A hoist post stands on the thin front rail of a rover's deck, and would twist it when the hoist stalls and tips the post forward with 31 N·m; this part, one under each post, takes that moment back to a cross tube. Measured from the inner face of the rail's web and from the deck's top, the post's two M4 bolts come down 9 and 23 mm behind the web, through a plate whose underside lies 5 mm below the top. The tube's front wall, 1 mm thick, stands 148 mm behind the web and has a 4.5 mm hole 11 mm below the top. The rail's lower flange leaves free height down to 36 mm. Two are needed a year.

The moment becomes a force at the tube: 31 N·m / 0.132 m, from the bolts' middle to the tube, is 235 N. One M4 screw passes that on, bearing 59 MPa on the 1 mm wall.

The bearer is a bar on edge, laser-cut from 8 mm 6061 plate, so its depth lies in the plane of bending. Eight millimetres leaves 2 mm either side of an M4 thread. It is 21 mm deep under the post and tapers to 12 at the tube, as the moment falls away towards the rear. At the rear bolt, with the tapped hole taken out, the stress is about 85 MPa; the plate yields at some 275.

Both bolts screw into its top edge with 12 mm of thread, and the tube's screw into its rear end, so no nuts have to be held inside the rail. Its nose starts 4 mm behind the web.

The model, in CadQuery:

```python
"""Post bearer. Takes the post's moment, 31 N m when the hoist stalls on a full pack, which would twist the open rail. It is drawn flat, x along the deck and y upward."""

import cadquery as cq

DECK_L = 1000
RAIL_T = 2
PLATE = 3
CROSS_Y = (-350, -108, 190, 350)  # front faces of the cross members
POST_FOOT = 28
POST_Y = -DECK_L / 2 + RAIL_T
FOOT_BOLTS = ((0, 9), (0, 23))
BEARER_T, BEARER_H, BEARER_SCREW, BEARER_THREAD = 8, (21, 12), -11, 12

BEARER_TOP, BEARER_END = -RAIL_T - PLATE, CROSS_Y[0] - POST_Y

top, (deep, slim), nose = BEARER_TOP, BEARER_H, 2 * RAIL_T

bearer = (
    cq.Workplane("XY")
    .polyline([(nose, top), (BEARER_END, top), (BEARER_END, top - slim), (POST_FOOT, top - deep), (nose, top - deep)])
    .close()
    .extrude(BEARER_T)
    .edges("|Z and <X and <Y")
    .fillet(6)
)

foot_holes = (
    cq.Workplane("XZ", origin=(0, top, 0))
    .pushPoints([(y, BEARER_T / 2) for _, y in FOOT_BOLTS])
    .circle(4 / 2)
    .extrude(BEARER_THREAD + 2)
)
end_hole = (
    cq.Workplane("YZ", origin=(BEARER_END, 0, 0))
    .center(BEARER_SCREW, BEARER_T / 2)
    .circle(4 / 2)
    .extrude(-BEARER_THREAD)
)

result = bearer.cut(foot_holes).cut(end_hole)
```
